- Table-top housing for a robot's controller board.
- Datum: board middle; X right, Y back. Board 90 × 60 × 1.6 mm, M3 holes at (±26, ±25), pins to 2.1 mm below it, plugs to 16.5 mm above.
- Supply plug enters from the left at y = 8, 6.5 mm above the board; USB from the right at y = −8, 6 mm above.
- Three leads leave at the back at x = −12, 2 and 16, thick 2.5, 2.5 and 1.6 mm. A tug mustn't reach their plugs.
- A flat lid is screwed on. Its rib, 39.4 mm long, 6 thick and 6 deep, centred on x = 2, presses on the leads.
- A stop button in the lid at (−26, −44) reaches 21 mm below it.
- Rubber feet, 10 mm across, go underneath.
- One box.

The stop button hangs deeper than the plugs allow, so it gets its own space in front of the board. That makes the box 98 × 104 mm for a 60 mm deep board. At 36 mm high there are 8 mm over the tallest plug for its wires.

I print it in PETG on its floor, with 1.8 mm walls. Four bosses lift the board 8.2 mm. That clears the pins and gives a 9.5 mm tapping screw 7.9 mm of thread. Four pillars take the lid.

The rear wall is 6 mm thick where the leads pass, with a recess for the lid's rib. Each groove is as wide as its lead but only 85% as deep, so closing the lid squeezes the lead and a tug ends there. The windows, 11 and 14 mm wide, have sloped upper corners, which leaves only 3 and 6 mm to bridge in printing.

CAD program (build123d, mm):

```python
"""Controller box. A tray with bosses for the board, pillars for the lid, windows for the supply and USB plugs, and a thick rear wall grooved for the leads. The origin lies under the board's middle, on the underside of the floor."""

from build123d import *

M3 = 3
LEAD_IN = 0.3
BOARD_THICK = 1.6
SERVO_LEAD = 2.5
SENSOR_LEAD = 1.6
CONTROLLER_SCREWS = [(x, y) for x in (-26, 26) for y in (-25, 25)]
CONTROLLER_SOCKETS = [(-12, 23), (2, 23), (16, 23)]
JACK_AT = (-35, 8)
NANO_AT = (21, -8)
JACK_AXIS = 6.5
BOX_LENGTH = 98
BOX_DEPTH = 104
BOX_HEIGHT = 36
BOX_Y = -6
BOX_WALL = 1.8
BOX_CORNER = 4
BOSS_RISE = 8.2
PILLAR_D = 7
PILOT_D = 2.3
PILOT_DEPTH = 8.6
BOARD_SEAT = BOX_WALL + BOSS_RISE
PLUG_WINDOW, USB_WINDOW, WINDOW_GABLE, USB_AXIS = (11, 11), (14, 11), 4, 6  # wide and high, under a gable that prints; above the board
CLAMP_X = CONTROLLER_SOCKETS[1][0]
CLAMP_LENGTH = 40
CLAMP_THICK = 6
CLAMP_DROP = 6
CLAMP_SQUEEZE = 0.15
CLAMP_Y, CLAMP_Z = BOX_Y + (BOX_DEPTH - CLAMP_THICK) / 2, BOX_HEIGHT - CLAMP_DROP
CLAMPED_LEADS = [(x, d) for (x, _), d in zip(CONTROLLER_SOCKETS, (SERVO_LEAD, SERVO_LEAD, SENSOR_LEAD))]
PILLAR_INSET = PILLAR_D / 2 + 1
LID_SCREWS = [*((side * (BOX_LENGTH / 2 - PILLAR_INSET), BOX_Y - BOX_DEPTH / 2 + PILLAR_INSET) for side in (-1, 1)),
              *((CLAMP_X + side * (CLAMP_LENGTH / 2 + PILLAR_INSET), BOX_Y + BOX_DEPTH / 2 - PILLAR_INSET) for side in (-1, 1))]
ON_FLOOR = (Align.CENTER, Align.CENTER, Align.MIN)

board_top = BOARD_SEAT + BOARD_THICK
with BuildPart() as box:
    with BuildSketch(), Locations((0, BOX_Y)):
        RectangleRounded(BOX_LENGTH, BOX_DEPTH, BOX_CORNER)
    extrude(amount=BOX_HEIGHT)
    offset(amount=-BOX_WALL, openings=box.faces().sort_by(Axis.Z)[-1])
    chamfer(box.faces().sort_by(Axis.Z)[0].edges(), LEAD_IN)
    with Locations((0, 0, BOX_WALL)):
        with Locations(*CONTROLLER_SCREWS):
            Cylinder(PILLAR_D / 2, BOSS_RISE, align=ON_FLOOR)
        with Locations(*LID_SCREWS):
            Cylinder(PILLAR_D / 2, BOX_HEIGHT - BOX_WALL, align=ON_FLOOR)
        with Locations((CLAMP_X, CLAMP_Y)):
            Box(CLAMP_LENGTH + 2 * PILLAR_INSET, CLAMP_THICK, BOX_HEIGHT - BOX_WALL, align=ON_FLOOR)
    with Locations(*((x, y, BOARD_SEAT) for x, y in CONTROLLER_SCREWS), *((x, y, BOX_HEIGHT) for x, y in LID_SCREWS)):
        CounterSinkHole(PILOT_D / 2, M3 / 2, PILOT_DEPTH, 90)
    with Locations((CLAMP_X, CLAMP_Y, CLAMP_Z)):
        Box(CLAMP_LENGTH, CLAMP_THICK, CLAMP_DROP, align=ON_FLOOR, mode=Mode.SUBTRACT)
    with BuildSketch(Plane.XZ.offset(-CLAMP_Y)):
        for x, d in CLAMPED_LEADS:
            with Locations((x, CLAMP_Z)):
                SlotOverall(2 * d * (1 - CLAMP_SQUEEZE), d, rotation=90)
    extrude(amount=CLAMP_THICK / 2, both=True, mode=Mode.SUBTRACT)
    for side, y, axis, (wide, high) in ((-1, JACK_AT[1], JACK_AXIS, PLUG_WINDOW), (1, NANO_AT[1], USB_AXIS, USB_WINDOW)):
        with BuildSketch(Plane.YZ.offset(side * BOX_LENGTH / 2)) as window:
            with Locations((y, board_top + axis - high / 2)):
                Rectangle(wide, high + WINDOW_GABLE, align=(Align.CENTER, Align.MIN))
            chamfer(window.vertices().group_by(Axis.Y)[-1], WINDOW_GABLE)
        extrude(amount=BOX_WALL, both=True, mode=Mode.SUBTRACT)

result = box.part
```
